This is the top face of a transport robot's shell, 220 mm above the floor, welded onto a skirt of 580 x 820 mm with 90 mm corners and carrying a guard rail, its middle 49 mm above this face, that people push with 200 N. From the centre, x across and y forward, it leaves free a mast (x ±75, to y 380, front corners chamfered 18), side recesses (in to x ±270 for y -168 to 128, splaying to the skirt at -200 and 160) and a rear bay (x ±146 at the skirt, ±119 at y -376); M4 frame threads lie at (±270, -294), (±270, 300), (±252, -17), (±85, -363), (±172, 388), (250, -365), and M6 rail posts of 14 mm diameter at (±156, -384), (±138, 362), (±92, 362), (±260, ±252), (260, 132). The shell must pass over a 350 mm wide screen on the mast, from y 312 to 421, and give access to the battery, under a deck that covers x ±237, y -358 to 306; 200 a year.

One flat sheet can close the top, so I cut it by laser from 3.04 mm S235 and weld it to the skirt; the two are coated together.

The large opening does two jobs. At 420 x 594 mm it lets the 350 mm screen through when the shell is lowered 250 mm ahead of its place, to slide back round the mast 215 mm above its seat, and later gives access to the battery. It stays 27 mm inside the deck's edge at the sides and more than 30 mm at the ends, so the deck covers it.

The mast's cutout runs into this opening and keeps 4 mm clear all round, so a light knock on the shell doesn't strike the mast. Some of it can still shake the screen through the frame, which carries both. In front of the mast a strip 26 mm wide joins the two sides.

The frame's screws pass through eleven 4.5 mm holes. The rail's posts stand on the sheet over eleven 6.6 mm holes and are screwed from below. A 200 N push doesn't spread over all eleven, though: made right at a post, most of it goes into that one. The whole 200 N at one post, 49 mm up, puts 9.8 N m on its 14 mm foot. That would bend a 1.9 mm sheet to about 360 MPa, where DC01 is sure of only 140. At 3.04 mm the stress is about 141 MPa, where S235 is sure of 235. The sheet weighs 4.3 kg, 1.6 kg more than the thinner one. Its underside has to stay where it meets the skirt and the frame, so the added 1.14 mm lies on top: the face stands 221.1 mm above the floor, 1.1 mm over the brief's 220, and the rail rises with it.

The model, in build123d:

```python
"""Ledge."""

from build123d import *

T_SKIN = 1.52
T_TOP = 3.04  # strong enough for a push on a single rail post
CLEAR = {3: 3.4, 4: 4.5, 5: 5.5, 6: 6.6, 8: 9, 10: 11}  # clearance holes, ISO 273 medium


def both(*spots):
    """Each spot and its mirror image across the centre line."""
    return [(side * x, *rest) for x, *rest in spots for side in (-1, 1)]


BODY_W, BODY_L, BODY_R = 580, 820, 90
LEDGE_Z = 218.1  # the underside, where it meets the skirt and the frame
SHELL_TOP = LEDGE_Z + T_TOP
INNER_X, INNER_Y = BODY_W / 2 - T_SKIN, BODY_L / 2 - T_SKIN
RECESS_Y, RECESS_HALF, RECESS_RUN, RECESS_X = -20, 148, 32, 270  # 45 degree recess in each side's upper edge
BAY_HALF = 146
BAY_TOP_HALF = 119
BAY_TOP_Y = -376
HATCH_HALF = 210
HATCH_Y = (-326, 268)
HATCH_R = 5
LEDGE_SCREWS = both((270, -294), (270, 300), (252, -17), (85, -363), (172, 388)) + [(250, -365)]
RAIL_X = 260
RAIL_REAR = -384
RAIL_FRONT = 362
END_POSTS = both((156, RAIL_REAR), (138, RAIL_FRONT), (92, RAIL_FRONT))
SIDE_POSTS = both((RAIL_X, -252), (RAIL_X, 252)) + [(RAIL_X, 132)]
MAST_W = 150
MAST_FRONT = 380
MAST_CHAMFER = 18
DOWN = (Align.CENTER, Align.CENTER, Align.MAX)
CUT = Mode.SUBTRACT


def level(z):
    return Plane.XY.offset(z)


def bores(plane, spots, d, depth):
    """Holes that go into the plane, against its normal."""
    with Locations(*[plane.location * Pos(*spot) for spot in spots]):
        Cylinder(d / 2, depth, align=DOWN, mode=CUT)


def rounded(width, ys, radius, mode=Mode.ADD):
    """A rounded rectangle on the centre line, between two values of y."""
    with Locations((0, sum(ys) / 2)):
        RectangleRounded(width, ys[1] - ys[0], radius, mode=mode)


def outline(points, mode=Mode.ADD):
    """A polygon through the points, whichever way they run."""
    points = list(points)
    area = sum(a[0] * b[1] - b[0] * a[1] for a, b in zip(points, points[1:] + points[:1]))
    Polygon(*(points if area > 0 else points[::-1]), align=None, mode=mode)


def mirrored(half):
    """A whole outline from its right half."""
    return list(half) + [(-x, y) for x, y in reversed(half)]


with BuildPart() as ledge:
    with BuildSketch(level(LEDGE_Z)):
        RectangleRounded(BODY_W, BODY_L, BODY_R)
        notch = [(BODY_W, RECESS_HALF + RECESS_RUN), (INNER_X, RECESS_HALF + RECESS_RUN), (RECESS_X, RECESS_HALF)]
        for side in (-1, 1):
            outline([(side * x, RECESS_Y + y) for x, y in notch] + [(side * x, RECESS_Y - y) for x, y in notch[::-1]], CUT)
        outline(mirrored([(BAY_HALF, -BODY_L), (BAY_HALF, -INNER_Y), (BAY_TOP_HALF, BAY_TOP_Y)]), CUT)
        rounded(2 * HATCH_HALF, HATCH_Y, HATCH_R, CUT)
        half, front = MAST_W / 2 + 4, MAST_FRONT + 4  # the mast stands free of the shell
        outline(mirrored([(half, 0), (half, front - MAST_CHAMFER), (half - MAST_CHAMFER, front)]), CUT)
    extrude(amount=T_TOP)
    bores(level(SHELL_TOP), LEDGE_SCREWS, CLEAR[4], T_TOP)
    bores(level(SHELL_TOP), END_POSTS + SIDE_POSTS, CLEAR[6], T_TOP)

result = ledge.part
```
